Under a solvent bottle cap, three dip tubes of 3.18 mm hang from 1/4-28 ports that face down into the bottle, and each needs a hollow screw to clamp it: 9,000 a year. Distances run downward from the port's flat floor. Full thread begins at 2.8 mm and the port's mouth is at 8.5 mm. A ferrule on the floor has a base 5.1 mm across and 2.3 mm thick, then a cone of 3° a side to a 4.1 mm nose at 4.7 mm; the screw must close the nose by 0.2 mm across and keep 0.5 mm of travel in hand. The ports lie 10.25 mm from the cap's axis, 90° apart, and everything must enter a 30 mm bottle neck. A collar surrounds the screws down to 22 mm and slides up to 12 mm for access; nothing may hang below it. Torque is up to 0.4 N m, by fingers and then a common spanner, in solvent vapour.

The bottle's neck allows a head radius of 4.75 mm, so the head is 9 mm across and clears the neck by 0.25 mm. That is small for fingers, so it has fine flutes for running the screw in and two flats for an 8 mm spanner to finish.

The head is 11 mm long and ends level with the collar's foot; 10 mm of it is bare when the collar is up. The whole screw is 19.2 mm long, with 8.2 mm of thread.

PPS-GF40 resists the vapour and is stiff enough for a wall of only 0.4 mm at the threaded tip. Inside the tip, a cone of 8° a side bears on the ferrule's nose alone. A 3.35 mm guide centres the tube, and the bore then widens to 4.1 mm.

The head, with 1° of draft, is moulded along its axis, while two splits form the thread.

The model, in build123d:

```python
"""Lower nut. Z starts at its tip, 2.8 mm below the port's floor when tight, and runs down to the end of the head."""

from math import radians, tan
from build123d import *

CEILING_Z = 17.5
FLANGE_H = 4
INSERT_Z = CEILING_Z - FLANGE_H
PORT_D = 6.35
PORT_DEPTH = 8.5
TUBE_8 = 3.2
MOUTH_D = 4.1
NUT_THREAD_L = 10.1
NUT_DEPTH, NUT_LEAD_IN = 5.7, 0.5  # as deep as the port's full thread allows, with the take-up
NUT_BORE, GUIDE_L, TUBE_PLAY = 3.5, 5, 0.15
FERRULE_L = 4.7
FERRULE_NOSE = 0.45
FERRULE_ANGLE = 3  # slimmer than the nut's cone, which closes the nose and leaves the nut's thin mouth free
CONE_ANGLE, CONE_DEPTH = 8, 2.6
CONE_BITE = 0.2  # by so much across the tight nut closes the ferrule's nose on its tube
GRIP_EDGE, GRIP_DRAFT = 0.5, 1
FLUTED, FLUTE_R, FLUTE_DEPTH = 120, 0.5, 0.15  # so many degrees of each side are fluted
LOWER_NUT_L, LOWER_THREAD_L = NUT_DEPTH + INSERT_Z, 8.2
KNOB_D, KNOB_AF, KNOB_FLUTES = 9, 8, 10


def outline(*points):
    """A closed half section of (radius, z) points, to be revolved about Z, or of (x, radius) points, about X."""
    with BuildLine() as line:
        Polyline(*points, close=True)
    return Face(Wire(line.edges()))


def cone_r(tube, z, angle=FERRULE_ANGLE):
    """Radius, at z below the port floor, of a cone through the ferrule's nose."""
    return tube / 2 + FERRULE_NOSE + (FERRULE_L - z) * tan(radians(angle))


def grip(d, length, across_flats, flutes):
    """A finger grip with two flats, and so many flutes on each side between them."""
    r, lean = d / 2, length * tan(radians(GRIP_DRAFT))
    with BuildPart() as body:
        Cone(r, r - lean, length, align=(Align.CENTER, Align.CENTER, Align.MIN))
        chamfer(body.edges().sort_by(Axis.Z)[-1], GRIP_EDGE)
        with BuildSketch(Plane.XZ):
            Polygon((across_flats / 2, 0), (r + 1, 0), (r + 1, length), (across_flats / 2 - lean, length), align=None)
            mirror(about=Plane.YZ)
        extrude(amount=r, both=True, mode=Mode.SUBTRACT)
        with BuildPart(mode=Mode.PRIVATE) as flute:
            for z, bottom in ((0, r - FLUTE_DEPTH), (length, r - FLUTE_DEPTH - lean)):
                with BuildSketch(Plane.XY.offset(z)), Locations((bottom + FLUTE_R, 0)):
                    Circle(FLUTE_R)
            loft()
        pitch = FLUTED / flutes
        for side in (90, 270):
            with PolarLocations(0, flutes, side - (FLUTED - pitch) / 2, FLUTED):
                add(flute.part, mode=Mode.SUBTRACT)
    return body.part


def nut_bore(tube, length):
    """Half section of a nut's bore: the cone that closes the ferrule, the tube's guide, and a taper to the mouth."""
    guide = (tube + TUBE_PLAY) / 2
    mouth, root = (cone_r(tube, PORT_DEPTH - NUT_DEPTH + z, CONE_ANGLE) - CONE_BITE / 2 for z in (0, CONE_DEPTH))
    return outline((0, 0), (mouth, 0), (root, CONE_DEPTH), (guide, CONE_DEPTH + 0.2), (guide, GUIDE_L),
                   (NUT_BORE / 2, GUIDE_L + 1), (MOUTH_D / 2, length), (0, length))


grip = Pos(0, 0, NUT_THREAD_L)

knob = grip(KNOB_D, LOWER_NUT_L - LOWER_THREAD_L, KNOB_AF, KNOB_FLUTES)
with BuildPart() as nut:
    Cylinder(PORT_D / 2, LOWER_THREAD_L, align=(Align.CENTER, Align.CENTER, Align.MIN))
    chamfer(nut.edges().sort_by(Axis.Z)[0], NUT_LEAD_IN)
    with Locations((0, 0, LOWER_THREAD_L)):
        add(knob)
    with BuildSketch(Plane.XZ):
        add(nut_bore(TUBE_8, LOWER_NUT_L))
    revolve(axis=Axis.Z, mode=Mode.SUBTRACT)

result = nut.part
```
